The vacuum gripper of a palletizing robot needs a part that joins its frame to the robot's adapter. Its weight counts against the payload. 600 a year.

Origin: the adapter's axis.
- The adapter stands on top. It is 160 across, with a 79.6 spigot 5 high and six M10 threads on a 130 circle, the first on the x axis.
- Two 80 wide aluminium profiles run along y underneath, centred at x = ±310. Each has T-slots for M8 at 20 either side of its middle. Each loads the part with up to 1.1 kN, up or down.
- An air tank hangs below by M8 screws at (±105, ±80).
- A hose holder stands on top with M6 screws at (-41, 96) and (11, 96).
- On the profile at x = -310 a valve block starts at y = 113.

People handle the gripper when they change it.

Everything bolts to two parallel faces, so a flat plate will do: 6061-T6, 700 x 220 x 20, laser-cut, drilled in a jig, chamfered 0.5 on both sides for the hands, and anodised.

The length reaches the outer edges of both profiles, so all four slots can be used, with screws at y = ±85. The width stops 3 mm short of the valve block.

An 80 hole takes the adapter's spigot. Two 100 windows at x = ±175 save 0.85 kg. They are also the weak place: 1,100 x 135 / (120 x 20² / 6) = 19 MPa, which is little for this alloy. The 20 mm also gives the tank's M8 and the holder's M6 screws their threads, so no nuts are needed.

The part in build123d (millimetres):

```python
"""Gripper plate."""

import math
from types import SimpleNamespace as Sizes
from build123d import *

EDGE_BREAK = 0.5
SHEET = 2
BEND_RADIUS = 2
CLEARANCE = {3: 3.4, 4: 4.5, 5: 5.5, 6: 6.6, 8: 9, 10: 11, 12: 13.5, 16: 17.5, 20: 22}


def polar(radius, angle, centre=(0, 0)):
    return (centre[0] + radius * math.cos(math.radians(angle)), centre[1] + radius * math.sin(math.radians(angle)))


def ring(count, size, circle, start=0, thread=0):
    """A ring of screws: how many, their size, the pitch circle, the first one's angle, and how deep they are tapped."""
    return Sizes(count=count, size=size, circle=circle, start=start, thread=thread)


def spots(bolts, centre=(0, 0)):
    return [polar(bolts.circle / 2, bolts.start + 360 * k / bolts.count, centre) for k in range(bolts.count)]


FLOOR_PLATE = 1160
ANCHORS, ANCHOR_HOLE = [polar(side * 190, 90 + 90 * k, polar(530, 90 * k)) for k in range(4) for side in (1, -1)], 26
PEDESTAL_HEIGHT = 1110
DECK_THICK = 58
BOX_IN, BOX_OUT, BOX_WIDTH, BOX_BOTTOM, BOX_TOP = 250, 410, 250, 690, PEDESTAL_HEIGHT - DECK_THICK
TOOL_RECESS = 80
ADAPTER_BOLTS = ring(6, 10, 130, 0, 25)
GRIPPER_PLATE, GRIPPER_PLATE_THICK = (700, 220), 20
PROFILE = 40
CROSS_AT = 310
TWIN_OFFSET = 42
CUP_OFFSET = 52
PLATE_SCREWS = [(side * (CROSS_AT + slot), y) for side in (1, -1) for slot in (-PROFILE / 2, PROFILE / 2) for y in (-85, 85)]
STRAP, STRAP_SCREWS = (76, 36), [(PROFILE / 2, 0), (-PROFILE / 2, 0)]
TANK = Sizes(outer=145, length=520, drop=88, foot=4, screws=[(x, y) for x in (-105, 105) for y in (-80, 80)])  # air reservoir under the plate
CLIP_PITCH = 52
GRIPPER_CLIP = (-15, 96)


def clip_screws(x, y, angle):
    """Two screws, CLIP_PITCH apart about (x, y), on a line square to this angle."""
    return [polar(side * CLIP_PITCH / 2, angle + 90, (x, y)) for side in (1, -1)]


def near(x, y, z):
    """A face that looks along +Z."""
    return Plane((x, y, z), (1, 0, 0), (0, 0, 1))


def far(x, y, z):
    """A face that looks along -Z."""
    return Plane((x, y, z), (1, 0, 0), (0, 0, -1))


def rod(plane, diameter, z0, z1):
    return Solid.make_cylinder(diameter / 2, z1 - z0, plane.offset(z0))


def cut(*tools):
    add(list(tools), mode=Mode.SUBTRACT)


def face_at(shape, plane):
    """The flat face in this plane whose middle is nearest its origin."""
    level = [face for face in shape.faces().filter_by(plane) if abs(plane.to_local_coords(face.center()).Z) < 0.01]
    return min(level, key=lambda face: (face.center() - plane.origin).length)


def drilled(plane, points, diameter, depth, over=0):
    cut(*(plane.location * Pos(*p) * rod(Plane.XY, diameter, -depth, over) for p in points))


LID_SCREWS = [(x, z) for x in (-95, 95) for z in (BOX_BOTTOM + 15, BOX_TOP - 15)]
BOX_MIDDLE = (BOX_TOP + BOX_BOTTOM) / 2
BOX_HIGH = BOX_TOP - BOX_BOTTOM
FLATS = {
    "box side": (((BOX_IN + BOX_OUT) / 2, BOX_MIDDLE, BOX_OUT - BOX_IN, BOX_HIGH, BEND_RADIUS + SHEET), [], []),
    "box gasket": ((0, BOX_MIDDLE, BOX_WIDTH + 6, BOX_HIGH - 8, 3), [(*p, 5.5) for p in LID_SCREWS], [(0, BOX_MIDDLE, BOX_WIDTH - 16, BOX_HIGH - 52, 3)]),
    "beam strap": ((0, 0, *STRAP, 5), [(*p, CLEARANCE[8]) for p in STRAP_SCREWS], []),
    "floor plate": ((0, 0, FLOOR_PLATE, FLOOR_PLATE, 30), [(*p, ANCHOR_HOLE) for p in ANCHORS], []),
    "gripper plate": ((0, 0, *GRIPPER_PLATE, 12), [(0, 0, TOOL_RECESS), (-175, 0, 100), (175, 0, 100)], []),
    "cup bracket": ((CUP_OFFSET / 2, 0, CUP_OFFSET + 36, 36, 8), [(0, 0, CLEARANCE[8]), (CUP_OFFSET, 0, 16.5)], []),
    "twin bracket": ((0, 0, 2 * TWIN_OFFSET + 36, 36, 8), [(0, 0, CLEARANCE[8]), *((side * TWIN_OFFSET, 0, 16.5) for side in (1, -1))], []),
}


def flat(name, thickness, *drillings, broken=()):
    """broken: the faces whose laser-cut edges are chamfered."""
    edge, holes, windows = FLATS[name]
    with BuildPart() as plate:
        with BuildSketch():
            for (x, y, *size), mode in [(edge, Mode.ADD), *((opening, Mode.SUBTRACT) for opening in windows)]:
                with Locations((x, y)):
                    RectangleRounded(*size, mode=mode)
            for x, y, diameter in holes:
                with Locations((x, y)):
                    Circle(diameter / 2, mode=Mode.SUBTRACT)
        extrude(amount=thickness)
        for plane in broken:
            chamfer(face_at(plate.part, plane).edges(), EDGE_BREAK)
        for points, diameter in drillings:
            drilled(near(0, 0, thickness), points, diameter, thickness)
    return plate.part


result = flat('gripper plate', GRIPPER_PLATE_THICK, (spots(ADAPTER_BOLTS), CLEARANCE[10]), (PLATE_SCREWS, CLEARANCE[8]), (clip_screws(*GRIPPER_CLIP, 90), 6), (TANK.screws, 8), broken=[near(0, 0, GRIPPER_PLATE_THICK), far(0, 0, 0)])
```
